Design the endless track for a small indoor robot that steers by skidding. Each track runs round three wheels in line, 54.7 mm apart, with axles 24.2 mm above the floor. The end axle can move 1.5 mm each way.

The wheels are 24 mm wide, and the track lies on them at 20.9 mm radius. Each has 36 tooth gaps, 2.4 mm wide at the mouth, 1.4 mm at the floor and 2 mm deep. The gaps run from 1.6 to 9.6 mm on both sides of the wheel's middle. A groove 3.2 mm wide runs round the middle, down to 18 mm radius. Each wheel is made in two halves that meet in the middle of this groove, and the track goes on before the outer halves. The wheels are cut for a pitch line at 21.6 mm radius. The wheel arch above has a 27 mm radius.

The pull is 8.3 N on a steep slope and 23 N when the motor stalls. The track must grip hard floors and short carpet, and stay on in every turn. We need 4,000 a year.

The pitch must not stretch, so the rubber is pressed over an aramid winding, 22.5 mm wide, set at the 21.6 mm pitch line. The loop there is 4 × 54.7 + 2π × 21.6 = 354 mm, which gives exactly 94 teeth at the wheels' 3.77 mm pitch.

I choose EPDM for grip and flexibility. The teeth are 2 mm at the root, 1 mm at the tip and 1.7 mm high, so they clear the floor of the gaps by 0.3 mm.

Skid turns push the track sideways. A continuous rib, 2.6 mm wide, runs in the wheels' groove with 0.3 mm on each side.

The band is 1.7 mm thick. Its 82 cleats, 1.6 mm high, bring the outside to 24.2 mm radius and leave 2.8 mm under the arch.

Each land between teeth has a fine groove, 0.6 mm deep. Ridges of the mould leave it, and they hold the cords on the pitch line while the rubber flows.

CAD program (build123d, mm):

```python
"""Track. The origin lies on the middle wheel's axle, halfway across the track; x runs along the track, +y points up and z runs across."""

import math
from build123d import *

TEETH, TRACK_TEETH, CLEATS = 36, 94, 82
PITCH_R = 21.6  # line of the track's cords
PITCH = 2 * math.pi * PITCH_R / TEETH
SPACING = PITCH * (TRACK_TEETH - TEETH) / 4  # from axle to axle
LAND_R, BAND_R, AXLE_Z = 20.9, 22.6, 24.2  # inside of the band, its outside, tips of the cleats
TRACK_W = 24
TRACK_TOOTH = (2, 1, 1.7)  # root, tip, height
CLEAT = (2.4, 1.3)  # root, tip
GUIDE_W, GUIDE_R = 2.6, 18.4  # rib inside the track
HALF_W = TRACK_W / 2
FLANGE_T = 2.4
CORD_PLY = (22.5, 0.3)  # width and thickness of the track's cords
WINDING_NOSE = (0.6, 0.6)  # width and depth of the grooves left by the mould's ridges that carry the cords


def top(z):
    return Plane.XY.offset(z)


def both_sides(points):
    """An outline from its half at +x."""
    return [*points, *[(-x, y) for x, y in reversed(points)]]


def along_track(s):
    """The place on the pitch line that lies s after the top of the end wheel, at -x; its +y points outward."""
    run, turn = 2 * SPACING, math.pi * PITCH_R
    half, s = divmod(s, run + turn)
    angle = math.degrees(max(s - run, 0) / PITCH_R)
    return Rot(0, 0, 180 * half) * Pos(min(s, run) - SPACING, 0) * Rot(0, 0, -angle) * Pos(0, PITCH_R)


def tooth(root, tip, height, foot):
    """A tooth across a line at y = foot, with a stub that reaches behind it."""
    back = -math.copysign(0.4, height)
    with BuildSketch() as outline:
        corners = both_sides([(root / 2, foot + back), (root / 2, foot + back / 4), (tip / 2, foot + height)])
        Polygon(*(corners if height > 0 else corners[::-1]), align=None)
    return outline.sketch


def make_track_cord():
    """The winding of cords on the pitch line, with rubber over both its edges; drawn as one ply."""
    width, thick = CORD_PLY
    with BuildPart() as ply:
        with BuildSketch(top(-width / 2)):
            SlotCenterToCenter(2 * SPACING, 2 * PITCH_R + thick)
            SlotCenterToCenter(2 * SPACING, 2 * PITCH_R - thick, mode=Mode.SUBTRACT)
        extrude(amount=width)
    return ply.part


length, row = TRACK_TEETH * PITCH, HALF_W - FLANGE_T - 0.2
with BuildPart() as track:
    with BuildSketch():
        SlotCenterToCenter(2 * SPACING, 2 * BAND_R)
        with Locations(*[along_track(k * length / CLEATS) for k in range(CLEATS)]):
            add(tooth(*CLEAT, AXLE_Z - BAND_R, BAND_R - PITCH_R))
        SlotCenterToCenter(2 * SPACING, 2 * LAND_R, mode=Mode.SUBTRACT)
    extrude(amount=HALF_W, both=True)
    with BuildSketch(top(-row)):
        with Locations(*[along_track(k * PITCH) for k in range(TRACK_TEETH)]):
            add(tooth(*TRACK_TOOTH[:2], -TRACK_TOOTH[2], LAND_R - PITCH_R))
    extrude(amount=2 * row)
    with BuildSketch(top(-GUIDE_W / 2)):
        SlotCenterToCenter(2 * SPACING, 2 * PITCH_R + 0.4)
        SlotCenterToCenter(2 * SPACING, 2 * GUIDE_R, mode=Mode.SUBTRACT)
    extrude(amount=GUIDE_W)
    with BuildSketch(top(GUIDE_W / 2 + 0.5)):  # a winding nose in each land holds the cords on the pitch line
        with Locations(*[along_track((k + 0.5) * PITCH) * Pos(0, LAND_R - PITCH_R) for k in range(TRACK_TEETH)]):
            Rectangle(WINDING_NOSE[0], 2 * WINDING_NOSE[1])
    noses = extrude(amount=HALF_W, mode=Mode.SUBTRACT)
    mirror(noses, about=Plane.XY, mode=Mode.SUBTRACT)
    add(make_track_cord(), mode=Mode.SUBTRACT)

result = track.part
```
